We need the sheet for the stator stack of a servo motor with twelve single-tooth coils and eight poles. The stack is 75 mm long and is shrunk into an aluminium housing bored to 104 mm, over a retaining compound good to 180 °C. Inside it turns a rotor 53 mm across, at up to 4000 rpm, which is 267 Hz in the iron. Each tooth carries about 0.8 mWb and a coil of 44 turns, each of four 0.56 mm wires, laid by a 1.7 mm needle that enters from the bore. A screw with a 3.5 mm point comes through the housing at 285 degrees, in line with a tooth, and its tip stands 49.6 mm from the axis to stop the stack from turning. Peak torque is 20.72 Nm. 750,000 sheets a year.

At 267 Hz solid iron would overheat, so the stack is built from 0.5 mm sheets of M400-50A, bonded by their varnish. The volume pays for a progressive die.

A one-piece ring keeps the bore round, which matters with an air gap of (54.4 - 53) / 2 = 0.7 mm. The outside is 104.1 mm, for 0.1 mm of shrink. Across 104 mm aluminium grows about 0.0012 mm more than steel for each degree, so the shrink is gone a little above 100 °C. From there the retaining compound carries the heat and the peak torque, at 20,720 Nmm / (2π × 52² × 75 mm³) = 0.016 MPa, and the screw backs it up.

Teeth 7 mm wide run at 0.8 mWb / (7 × 75 mm²) = 1.5 T. The ring is 5.5 mm thick behind the middle of each slot and carries half that flux at about 1 T. The slot mouth is 2.6 mm, which gives the needle 0.45 mm on each side. Lined with 0.25 mm paper, the slots have about 200 mm² left, and the copper of two coil sides fills 43% of that.

The groove for the screw is 3.55 mm wide and lies behind a tooth, where the iron is deepest.

The part in build123d (millimetres):

```python
"""Stator lamination. One-piece ring for needle winding; the sheets carry a bonding varnish."""

import math
from build123d import *

SLOTS, SLOT_ANGLE = 12, 30
LAM_T = 0.5
STATOR_D = 104
STATOR_BORE = 54.4
SHRINK_FIT = 0.1
LOCK_ANGLE = 285
LOCK_FLOOR = 49.5
LOCK_W = 3.55
TOOTH_W, TOOTH_IN, TOOTH_OUT, SLOT_MOUTH, SLOT_LIP = 7, 29.5, 45, 2.6, 1
LEAD_ANGLE = 120  # the slot over which the phase leads leave
FIRST_TOOTH = LEAD_ANGLE + SLOT_ANGLE / 2


def polar(radius, angle):
    return radius * math.cos(math.radians(angle)), radius * math.sin(math.radians(angle))


def turned(corners, angle):
    """The corners turned about the origin."""
    c, s = polar(1, angle)
    return [(x * c - y * s, x * s + y * c, *r) for x, y, *r in corners]


def with_lower(corners):
    """The upper half of an outline and its mirror image."""
    return [(x, -y, *r) for x, y, *r in reversed(corners)] + corners


def bends(corners):
    """For each corner, the start, middle and end of its arc, or the corner alone if it is sharp."""
    for before, corner, after in zip(corners[-1:] + corners, corners, corners[1:] + corners):
        here = Vector(corner[:2])
        if len(corner) == 2:
            yield [here]
            continue
        a, b = (Vector(before[:2]) - here).normalized(), (Vector(after[:2]) - here).normalized()
        half, radius = math.acos(a.dot(b)) / 2, corner[2]
        reach = radius / math.tan(half)
        yield [here + a * reach, here + (a + b).normalized() * (radius / math.sin(half) - radius), here + b * reach]


def outline(corners, plane=Plane.XY):
    """A sketch of straight sides with rounded corners."""
    arcs = list(bends(corners))
    with BuildSketch(plane) as sketch:
        with BuildLine():
            for arc, following in zip(arcs, arcs[1:] + arcs):
                if len(arc) == 3:
                    ThreePointArc(*arc)
                Line(arc[-1], following[0])
        make_face()
    return sketch.sketch


TOOTH_ANGLES = [FIRST_TOOTH + k * SLOT_ANGLE for k in range(SLOTS)]
SLOT_ANGLES = [a - SLOT_ANGLE / 2 for a in TOOTH_ANGLES]
SLOT_FLANK = turned([(TOOTH_OUT, -TOOTH_W / 2, 0.5), (TOOTH_IN, -TOOTH_W / 2)], SLOT_ANGLE / 2)
SLOT_ROOT = (TOOTH_OUT / math.cos(math.radians(SLOT_ANGLE / 2)), 0)
SLOT_NECK = [(STATOR_BORE / 2 + SLOT_LIP, SLOT_MOUTH / 2), (STATOR_BORE / 2 - 1, SLOT_MOUTH / 2)]
SLOT_OUTLINE = with_lower(SLOT_FLANK + SLOT_NECK)[:4] + [SLOT_ROOT] + SLOT_FLANK + SLOT_NECK
LOCK_OUTLINE = turned(with_lower([(STATOR_D / 2 + 1, LOCK_W / 2), (LOCK_FLOOR, LOCK_W / 2)]), LOCK_ANGLE)

with BuildPart() as lamination:
    with BuildSketch():
        Circle((STATOR_D + SHRINK_FIT) / 2)
        Circle(STATOR_BORE / 2, mode=Mode.SUBTRACT)
        with PolarLocations(0, SLOTS, SLOT_ANGLES[0]):
            add(outline(SLOT_OUTLINE), mode=Mode.SUBTRACT)
        add(outline(LOCK_OUTLINE), mode=Mode.SUBTRACT)
    extrude(amount=LAM_T)

result = lamination.part
```
